- This part takes the torque from an electric motor's shaft to a gearbox shaft below it, and must let the motor lift straight off.
- Motor shaft: 42 mm diameter, 110 mm long, with a 12 × 8 × 90 mm key from 10 to 100 mm below the motor's flange, which is the datum.
- Gearbox shaft: its end face lies 86 mm below the datum, and is hollowed to clear the end of the motor shaft. Six soft bushes of 8 mm bore, 20 mm long, stand in it on a 72 mm circle, the first 30° from the key.
- Drive pins: 8 × 40 mm dowels, fixed in this part.
- Room: a 96 mm bore surrounds it and turns at another speed.
- Torque: 91 N m rated, 136 N m peak, up to 1950 rpm.
- Needed: 200 a year.

The 96 mm bore sets the outside: 92 mm leaves 2 mm all round. The hub is turned from C45 hollow bar, then broached for the key.

Six holes, 20 mm deep, take half of each dowel. They are reamed to 7.98 mm, and the dowels pressed in. At 8.00 mm they wouldn't surely grip: reamed to H7, they can leave an m6 dowel 0.009 mm loose, and it may stay behind in its bush when the motor is lifted. The hub stops 2 mm above the gearbox shaft, so 18 mm of each pin works in its bush. At peak a pin carries 136/(6 × 0.036) = 630 N. The pins slide out of the bushes when the motor is lifted.

A length of 45 mm gives the key enough flank: 136/0.021 = 6.5 kN on about 43 × 3 mm is 50 MPa.

An M8 set screw presses on the key and stops the hub creeping down the shaft. It sits 32 mm up from the pin face, above the pin holes and midway between two of them.

CAD program (CadQuery, mm):

```python
"""Coupling hub, drawn from its pin face, 84 mm below the motor's flange, with z pointing up to the motor and the key on +x."""

import cadquery as cq

HUB_KEYWAY = 3.3  # DIN 6885 depth in the hub
DOWEL_SEAT = 7.98  # reamed, for a pressed 8 mm dowel
COUPLING_D = 92
COUPLING_PCD = 72
COUPLING_PINS = 6
COUPLING_BUSH = (8, 14, 20)
COUPLING_HUB_L = 45
MOTOR_SHAFT = (42, 110)
MOTOR_KEY = (12, 90)
SET_SCREW_Z = 32

hub = (
    cq.Workplane("XY")
    .circle(COUPLING_D / 2)
    .circle(MOTOR_SHAFT[0] / 2)
    .extrude(COUPLING_HUB_L)
    .edges("%CIRCLE")
    .chamfer(1)
)

keyway = cq.Workplane("XY").box(
    MOTOR_SHAFT[0] / 2 + HUB_KEYWAY, MOTOR_KEY[0], COUPLING_HUB_L, centered=(False, True, False)
)
dowel_holes = (
    cq.Workplane("XY")
    .polarArray(COUPLING_PCD / 2, 30, 360, COUPLING_PINS)
    .circle(DOWEL_SEAT / 2)
    .extrude(COUPLING_BUSH[2])
)
set_screw_hole = cq.Workplane("YZ").center(0, SET_SCREW_Z).circle(8 / 2).extrude(COUPLING_D)

result = hub.cut(keyway).cut(dowel_holes).cut(set_screw_hole)
```
